- Carries the cup of a small catapult, and slides along the arm's inner slat to change the reach.
- Datum: the centre of the 5 mm peg that fixes it to the inner slat.
- The inner slat is 16 mm wide and lies on top. A band binds the two, 6 mm short of the inner slat's end. Depending on the reach, it lies 40 to 100 mm ahead of the peg.
- The cup's 5 mm pin is 199 mm ahead.
- In the shortest setting, the pivot block is 22.5 mm behind the peg.
- Load: a 10 g ball and a light cup; about 4 N at the cup if someone holds it.
- Every gram here slows the throw.
- Indoors; make 5,000 a year.

The slat should be light yet survive a hand on the cup. Beyond the band it stands alone for up to 159 mm, so 4 N bends it with about 0.64 N m. A section of 16 x 3 mm then sees about 27 MPa. Beech with the grain lengthwise takes several times that, and the whole slat weighs only about 7 g.

The shape has no notches or curves, so it needs no routing. It is sawn to 218 mm from beech strip and drilled twice.

Both holes are 5.1 mm, snug on a 5 mm dowel, with a 0.3 mm chamfer on top. The slat ends 8 mm behind the peg's centre. That leaves as much wood behind the hole as beside it, and 14.5 mm to the pivot block in the shortest setting. At the front it runs 11 mm past the cup's pin.

The model, in build123d:

```python
"""Outer slat. Y is measured from the arm's pivot, with the front toward -Y: the peg, the brief's datum, is at Y = -48. The underside is at Z = 0."""

from math import dist
from build123d import *

PLY = 3  # the beech strip is as thick as the kit's plywood, 2.9 to 3.1
SNUG_HOLE = 5.1  # a dowel is located or glued
LEAD_IN = 0.3  # on dowel ends and the mouths of their holes
SLAT_WIDE = 16
ARM_HOLES = (28, 48, 68, 88)  # in the inner slat, ahead of the arm's pivot; the peg's hole sets the reach
ARM_PEG = ARM_HOLES[1]
OUTER_START = 40
OUTER_END = 258
CUP_AT = 247


def outline(*runs):
    """A face through runs of points: two make a line, more a spline, and lines join the runs."""
    with BuildSketch() as sketch:
        with BuildLine():
            for run, following in zip(runs, runs[1:] + runs[:1]):
                if len(run) > 1:
                    (Spline if len(run) > 2 else Line)(*run)
                if dist(run[-1], following[0]) > 1e-6:
                    Line(run[-1], following[0])
        make_face()
    return facing_up(sketch.face())


def facing_up(face):
    return face if face.normal_at().Z > 0 else -face


def between(x0, x1, y0, y1):
    return outline([(x0, y0), (x1, y0)], [(x1, y1), (x0, y1)])


def holes(d, *places):
    with BuildSketch() as sketch:
        with Locations(*places):
            Circle(d / 2)
    return sketch.sketch


def bore_mouths(face):
    """The edges of the round holes in a face."""
    return [wire.edge() for wire in face.inner_wires() if len(wire.edges()) == 1]


def top_mouths(builder):
    return bore_mouths(builder.faces().sort_by(Axis.Z)[-1])


CUT = Mode.SUBTRACT


def slat(start, end, pegs):
    with BuildSketch() as strip:
        add(between(-SLAT_WIDE / 2, SLAT_WIDE / 2, -end, -start))
        add(holes(SNUG_HOLE, *[(0, -at) for at in pegs]), mode=CUT)
    return strip.sketch


with BuildPart() as strip:
    extrude(slat(OUTER_START, OUTER_END, (ARM_PEG, CUP_AT)), PLY)
    chamfer(top_mouths(strip), LEAD_IN)

result = strip.part
```
